Beside the mast of a battery-driven wrapper stand its charger and one end of the lift shaft. They need a cover that comes off for service.

Datum: x outward from the mast's side, y rearward from its front face, z up from the foot plate.

- Charger: x 60-122, y 2-190, z 0-105. It gives off some 40 W. Its mains inlet, 24 x 17 mm, faces rearward at x 91, z 64, y 176, and must stay usable. While a plug is in, the charger's interlock keeps the carriage still.
- Shaft end and bearing: out to x 47 at y 115, z 65.
- Limit switch: out to x 43 at y 152, up to z 220.
- A cable loop hangs down to z 235.
- A carriage passes at y 224; leave 25 mm for fingers.
- The foot plate has M6 tapped holes at x 144, y 35 and 170.
- The front may stay open. 300 a year.

Everything to be covered fits in a box of 130 x 194 x 228 mm, so I fold one from a single blank of 2 mm steel. No tool is needed, and the corners can stay unwelded.

- **Height 228 mm:** it clears the limit switch and stays under the cable loop.
- **Rear wall at y 194:** this leaves 30 mm to the carriage.
- **Foot:** a 24 mm lip turns outward, so both screws are reached from outside without moving the charger.
- **Mains inlet:** a window of 40 x 34 mm in the rear wall lets the plug's body through, as the inlet lies 16 mm behind the wall.
- **Heat:** five slots, 6 mm wide and 116 mm long, sit in the side wall above the charger, where warm air gathers. A finger doesn't pass them.

The sides toward mast and front stay open. Paint protects the steel.

The part in build123d (millimetres):

```python
"""Charger cover, drawn in the machine's coordinates: the brief's datum lies at x -75, y 620, z 270, and the brief's x runs toward -x."""

import math
from build123d import *

SKIN = 2
SHEET = 3
PLATE = 5
HEAVY = 8
BEND_R = {SKIN: 2, SHEET: 3, PLATE: 5, HEAVY: 10}  # inside radius by thickness
CLEAR = {3: 3.4, 4: 4.5, 5: 5.5, 6: 6.6, 8: 9, 10: 11, 12: 13.5}  # clearance holes
DECK = 262
TAIL_X, TAIL_Y0, TAIL_Y1, TAIL_LIP = 205, 620, 814, 24  # the carriage passes this cover at 30; a finger needs 25 by ISO 13854
TAIL_TOP = {-1: 498, 1: 548}  # -1 is this cover, under the cable loop; 1 is a taller one on the mast's other side
TAIL_SCREWS = [(TAIL_X + 14, y) for y in (655, 790)]
MAST_X = 75
MAST_Z = DECK + HEAVY
CHARGER_AT = (-166, 716)
Z = Vector(0, 0, 1)


def at_x(x):
    return Plane.YZ.offset(x)


def at_y(y):
    return Plane.XZ.offset(-y)


def at_z(z):
    return Plane.XY.offset(z)


def bosses(plane, points, d, length, mode=Mode.ADD):
    """Adds cylinders that start on the plane; a negative length goes against its normal."""
    with Locations(*[plane.location * Pos(*p, length / 2) for p in points]):
        Cylinder(d / 2, abs(length), mode=mode)


def holes(plane, points, d, depth=None):
    """Drills from the plane along its normal, or right through both ways."""
    bosses(plane if depth else plane.offset(-2500), points, d, depth or 5000, Mode.SUBTRACT)


def outline(plane, *corners):
    """A sketch through corners (x, y) or (x, y, radius)."""
    with BuildSketch(plane) as sketch:
        with BuildLine():
            Polyline(*[c[:2] for c in corners], close=True)
        make_face()
        for x, y, radius in (c for c in corners if len(c) == 3):
            fillet(sketch.vertices().sort_by_distance((x, y, 0))[0], radius)
    return Sketch([f if f.normal_at().dot(plane.z_dir) > 0 else -f for f in sketch.sketch.faces()])


def rounded(plane, us, vs, radius):
    return outline(plane, (us[0], vs[0], radius), (us[1], vs[0], radius), (us[1], vs[1], radius), (us[0], vs[1], radius))


def slot(plane, a, b, width):
    with BuildSketch(plane) as sketch:
        with Locations(((a[0] + b[0]) / 2, (a[1] + b[1]) / 2)):
            SlotCenterToCenter(math.dist(a, b), width, rotation=math.degrees(math.atan2(b[1] - a[1], b[0] - a[0])))
    return sketch.sketch


def folded(plane, t, *corners):
    """The section of a sheet whose right-hand face runs through corners; a third number is a rolled bend's inside radius."""
    points = [Vector(*c[:2]) for c in corners]
    ways = [(b - a).normalized() for a, b in zip(points, points[1:])]
    right, left = [], []
    for corner, p, a, b in zip(corners, points, ways[:1] + ways, ways + ways[-1:]):
        q, turn, r = p + Z.cross(a + b) * (t / (1 + a.dot(b))), a.cross(b).Z, corner[2] if len(corner) == 3 else BEND_R[t]
        right.append((p.X, p.Y, r + t * (turn > 0)) if abs(turn) > 1e-6 else (p.X, p.Y))
        left.append((q.X, q.Y, r + t * (turn < 0)) if abs(turn) > 1e-6 else (q.X, q.Y))
    return outline(plane, *right, *left[::-1])


side = -1

x0, bend, top = MAST_X + 2, SKIN + BEND_R[SKIN], TAIL_TOP[side]
with BuildPart() as cover:
    extrude(folded(at_y(TAIL_Y0), SKIN, (TAIL_X + TAIL_LIP, MAST_Z + SKIN), (TAIL_X, MAST_Z + SKIN), (TAIL_X, top), (x0, top)), amount=TAIL_Y0 - TAIL_Y1 + bend)
    extrude(folded(at_z(MAST_Z + bend), SKIN, (TAIL_X, TAIL_Y0), (TAIL_X, TAIL_Y1), (x0, TAIL_Y1)), amount=top - MAST_Z - 2 * bend)
    holes(Plane.XY, TAIL_SCREWS, CLEAR[6])
    for z in (top - 46 - 18 * k for k in range(5)):
        extrude(slot(at_x(TAIL_X), (TAIL_Y0 + 42, z), (TAIL_Y1 - 42, z), 6), amount=-SKIN, mode=Mode.SUBTRACT)
    if side < 0:
        extrude(rounded(at_y(TAIL_Y1), (-CHARGER_AT[0] - 20, -CHARGER_AT[0] + 20), (MAST_Z + 48, MAST_Z + 82), 5), amount=SKIN, mode=Mode.SUBTRACT)
        mirror(about=Plane.YZ, mode=Mode.REPLACE)

result = cover.part
```
